The slot along the top of a linear axis must stay closed while a slide travels through it. Design the strip that closes it.
- The slot is 14.4 mm wide. It lies in a flat recess 27.6 mm wide, between end covers 312.5 mm apart.
- Magnet strips 3 mm wide lie in the recess, 11.9 mm either side of the middle, and must hold the strip down.
- The slide carries it over a hump 5.2 mm high. The room there is 28.3 mm wide. The strip should be flat again within 38 mm of the slide's centre.
- Plates 6 mm long clamp both ends, centred 3.4 mm from each cover.
- The hump travels 200 mm at up to 0.6 m/s, for 4,000 km in all. Plastic guides rub on both faces.
- Indoor air, 0 to 50 °C.
- One per axis, 6,000 a year.

The strip must be springy, rust-resistant and magnetic. Hard-rolled 301 is all three, since cold rolling makes it magnetic. It comes slit to width with rounded edges, which spare the guides, and is sheared to length.

Thickness sets the bending stress. At 0.1 mm, bends of 60 mm radius give 190,000 × 0.1/120 = 158 MPa, low for a hard spring strip that bends at each pass. Twice the thickness would double it.

The hump has four such bends at slopes of 14°, with short straight pieces between them. It reaches 5.2 mm and is flat again 36.6 mm from the slide's centre. The strip isn't formed to this shape; it springs into it and is straight when free.

27 mm of width leaves 0.3 mm a side in the recess and covers 6.3 mm beyond each edge of the slot, over both magnets. Cut to 312.3 mm, it is shorter than the recess even when flat, so it can't butt on both covers.

The part in CadQuery (millimetres):

```python
"""Cover band. As it lies in the axis, lifted through the slide; x = 0 at the slide's centre, z = 0 at the base of the axis, 44.4 under the recess's floor."""

import math
import cadquery as cq

HOME_X = 79.7  # slide centre at zero stroke
TRAVELLED = 39
SLIDE_X = HOME_X + TRAVELLED
PROFILE_L = 312.5
BAND_Z = 44.4
DRIVE_T = 14.8
END_X = DRIVE_T + PROFILE_L
BAND_W, BAND_T = 27, 0.1  # hard-rolled, and so magnetic; slit, with rounded edges
BAND_END_GAP = 0.6  # even lying flat it is shorter than the profile, so it never butts on both covers
BAND_R, BAND_ANGLE, CREST_Z, CREST_L = 60, 14, 49.6, 2
BAND_SIN, BAND_COS = math.sin(math.radians(BAND_ANGLE)), math.cos(math.radians(BAND_ANGLE))
BAND_STRAIGHT = (CREST_Z - BAND_Z - (2 * BAND_R + BAND_T) * (1 - BAND_COS)) / BAND_SIN
BAND_FOOT = CREST_L / 2 + (2 * BAND_R + BAND_T) * BAND_SIN + BAND_STRAIGHT * BAND_COS
BAND_ENDS = (DRIVE_T + BAND_END_GAP - SLIDE_X, END_X - BAND_END_GAP - SLIDE_X)


def on_crest(angle, above=0.0):
    """(x, z) on the bend that leaves the crest, so far above the band's underside."""
    a = math.radians(angle)
    return CREST_L / 2 + (BAND_R + above) * math.sin(a), CREST_Z - BAND_R + (BAND_R + above) * math.cos(a)


def on_foot(angle, above=0.0):
    """(x, z) on the bend that meets the band's bed."""
    a, r = math.radians(angle), BAND_R + BAND_T - above
    return BAND_FOOT - r * math.sin(a), BAND_Z + BAND_R + BAND_T - r * math.cos(a)


# along the underside to the right, then back along the top
profile = cq.Workplane("XZ").moveTo(BAND_ENDS[0], BAND_Z + BAND_T)
for above, way in ((0, 1), (BAND_T, -1)):
    start, end = BAND_ENDS[::way]
    crest = [on_crest(k * BAND_ANGLE / 2, above) for k in (0, 1, 2)]
    foot = [on_foot(k * BAND_ANGLE / 2, above) for k in (2, 1, 0)]
    down = [(way * x, z) for x, z in crest + foot]
    up = [(-way * x, z) for x, z in reversed(crest + foot)]
    profile = profile.lineTo(start, BAND_Z + above)
    for bend in (up[:3], up[3:], down[:3], down[3:]):
        profile = profile.lineTo(*bend[0]).threePointArc(bend[1], bend[2])
    profile = profile.lineTo(end, BAND_Z + above)

result = profile.close().extrude(BAND_W / 2, both=True)
```
